Two glue valves feed one mixer through this block, and resin and hardener must not meet before the mixer. Datum: the mixer's axis at the top face; x across, y back, z up.

Valves stand at x = ±43.5 on M4 screws at y = ±17.5. Each puts a 12.1 mm PTFE seat 3.2 deep, with an O-ring 13 x 1.5 round it, and a 7 mm poppet 7.5 deep. A 5 mm shaft spins on the axis at 3,000 rpm in a 5 x 9 x 3 lip seal. Its bearing housing has a 16 mm spigot, 1 long, and M3 screws at (11.5, 11.5) and (-11.5, -11.5).

The mixer seats at z = -13 in a 22 mm socket, its mouth 15.6 wide, under an M25 x 1.5 nut with 6 mm of thread. A carrier at y = 26 has M4 screws at x = ±22, z = -12.5. M6 solvent elbows enter both ends. Glue reaches 15 bar. 150 a year.

The two glues get separate ways. A 5 mm passage is drilled from each end at z = -8, through the pocket under its valve, and stops 5.3 mm from the axis. A 2.2 mm outlet at x = ±6.5 drops from there to the mixer's face. Solvent enters at the outer ends and so sweeps each passage in full.

The block is milled from 6061 and anodised. The seats' bores are 12.02, so the PTFE is 0.08 tight and no glue creeps round it.

The shaft seal lies flush in the wet face, which leaves hardly a pocket for glue to set in, and a 1 mm land backs it. Above that a 7 mm bore drains to the front through a 2.5 mm hole, so a worn seal shows before glue reaches the bearings. At 15 bar the mixer pushes on its nut with 1.5 x 380 = 570 N, which six millimetres of M25 thread carry easily.

CAD program (CadQuery, mm):

```python
"""Manifold. Resin and hardener pass through it apart, and meet only in the mixer. The shaft seal lies flush in the wet face, and the room behind it drains to the front."""

import math
import cadquery as cq

BOTH = (-1, 1)


def pair(half, middle=0):
    return (middle - half, middle + half)


PITCH = {3: 0.5, 4: 0.7, 5: 0.8, 6: 1, 8: 1.25}
CLEARANCE = {3: 3.4, 4: 4.5, 5: 5.5, 6: 6.6, 8: 9}
COUNTERBORE = {3: 6, 4: 8, 5: 9.5, 6: 11, 8: 14}
LEAD_IN = 0.4
SPINE_Y = 26
MANIFOLD_L, MANIFOLD_H, MANIFOLD_NOSE = 115, 25, 33
PASSAGE_Z, OUTLET_X, OUTLET_D, DRAIN_D = -8, 6.5, 2.2, 7
SOCKET_D, SOCKET_DEPTH, NUT_D, NUT_PITCH, NUT_THREAD = 22, 12, 25, 1.5, 6
MIXER_Z = SOCKET_DEPTH - MANIFOLD_H
SPINE_TIES = pair(22)
HOUSING_SCREWS = [(v, v) for v in pair(11.5)]
VALVE_X = 43.5
VALVE_D = 46
VALVE_SCREWS = pair(17.5)
ROD_D = 5
SEAL_D = 9
SEAL_H = 3
PILOT_D = 12
POPPET_POCKET = (10, 11)
SEAT_DEPTH, SEAT_RING = 3.2, (16, 1.15)  # room for an O-ring 13 x 1.5


def turned(*profile):
    """A cutter turned about z from (diameter, z) points, closed along the axis."""
    points = [(0, profile[0][1])] + [(d / 2, z) for d, z in profile] + [(0, profile[-1][1])]
    points = [p for i, p in enumerate(points) if i == 0 or p != points[i - 1]]
    return cq.Workplane("XZ").polyline(points).close().revolve(360, (0, 0), (0, 1)).val()


def drilled(d, depth, mouth_d, mouth):
    """Blind hole that ends in the drill's point, with a wider mouth."""
    tip = d / 2 * math.tan(math.radians(20))
    return turned((mouth_d, 0), (mouth_d, -mouth), (d, -mouth), (d, -depth), (0, -depth - tip))


def tapped(m, depth):
    """Blind thread, with the tap drill three pitches deeper."""
    return drilled(round(m - PITCH[m], 1), depth + 3 * PITCH[m], m, depth)


end, nose, front = MANIFOLD_L / 2, MANIFOLD_NOSE / 2, -VALVE_D / 2
core, core_depth, drain = NUT_D - NUT_PITCH, NUT_THREAD + 1.6 * NUT_PITCH, -MIXER_Z - SEAL_H - 1

piece = (
    cq.Workplane("XY", origin=(0, 0, -MANIFOLD_H))
    .polyline([(-end, front), (-nose - 6, front), (-nose, front - 6), (nose, front - 6), (nose + 6, front), (end, front), (end, SPINE_Y), (-end, SPINE_Y)])
    .close()
    .extrude(MANIFOLD_H)
    .edges("|Z")
    .edges(cq.selectors.BoxSelector((-nose - 7, front - 1, -MANIFOLD_H), (nose + 7, front + 1, 0)))
    .fillet(7)
)

passage = drilled(5, end - OUTLET_X + 0.3, 6, 6)
for side in BOTH:
    piece = (
        piece.faces(">X" if side > 0 else "<X")
        .workplane(origin=(side * end, 0, PASSAGE_Z))
        .cutEach(lambda loc: passage.moved(loc), True)
    )

valve_seat = turned(
    (SEAT_RING[0], 0),
    (SEAT_RING[0], -SEAT_RING[1]),
    (PILOT_D + 0.02, -SEAT_RING[1]),
    (PILOT_D + 0.02, -SEAT_DEPTH),
    (POPPET_POCKET[0], -SEAT_DEPTH),
    (POPPET_POCKET[0], -POPPET_POCKET[1]),
)
piece = (
    piece.faces(">Z")
    .workplane(origin=(0, 0, 0))
    .pushPoints([(x, 0) for x in pair(VALVE_X)])
    .cutEach(lambda loc: valve_seat.moved(loc), True)
)

seal_d = SEAL_D - 0.04
bore = turned(
    (16.02 + 2 * LEAD_IN, 0),
    (16.02, -LEAD_IN),
    (16.02, -1.3),
    (DRAIN_D, -1.3),
    (DRAIN_D, -drain),
    (ROD_D + 0.2, -drain),  # a close land backs the seal's lip
    (ROD_D + 0.2, MIXER_Z + SEAL_H),
    (seal_d, MIXER_Z + SEAL_H),
    (seal_d, MIXER_Z + LEAD_IN),
    (seal_d + 2 * LEAD_IN, MIXER_Z),
    (SOCKET_D, MIXER_Z),
    (SOCKET_D, core_depth + 0.5 - MANIFOLD_H),
    (SOCKET_D + 1, core_depth - MANIFOLD_H),
    (core, core_depth - MANIFOLD_H),
    (core, NUT_THREAD - MANIFOLD_H),
    (NUT_D, NUT_THREAD - MANIFOLD_H),  # M25 x 1.5
    (NUT_D, -MANIFOLD_H),
)
outlets = (
    cq.Workplane("XY", origin=(0, 0, MIXER_Z))
    .pushPoints([(x, 0) for x in pair(OUTLET_X)])
    .circle(OUTLET_D / 2)
    .extrude(PASSAGE_Z - MIXER_Z - 0.5)
)
piece = piece.cut(cq.Workplane(obj=bore)).cut(outlets)

# weep hole
piece = piece.faces("<Y").workplane(origin=(0, front - 6, 1.5 - drain)).hole(2.5, 3.5 - front)

piece = (
    piece.faces("<Z")
    .workplane(origin=(0, 0, -MANIFOLD_H))
    .pushPoints([(x, y) for x in pair(VALVE_X) for y in VALVE_SCREWS])
    .cboreHole(CLEARANCE[4], COUNTERBORE[4], 8)
)

housing_thread = tapped(3, 7)
piece = (
    piece.faces(">Z")
    .workplane(origin=(0, 0, 0))
    .pushPoints(HOUSING_SCREWS)
    .cutEach(lambda loc: housing_thread.moved(loc), True)
)

spine_thread = tapped(4, 10)
piece = (
    piece.faces(">Y")
    .workplane(origin=(0, SPINE_Y, -MANIFOLD_H / 2))
    .pushPoints([(x, 0) for x in SPINE_TIES])
    .cutEach(lambda loc: spine_thread.moved(loc), True)
)

result = piece
```
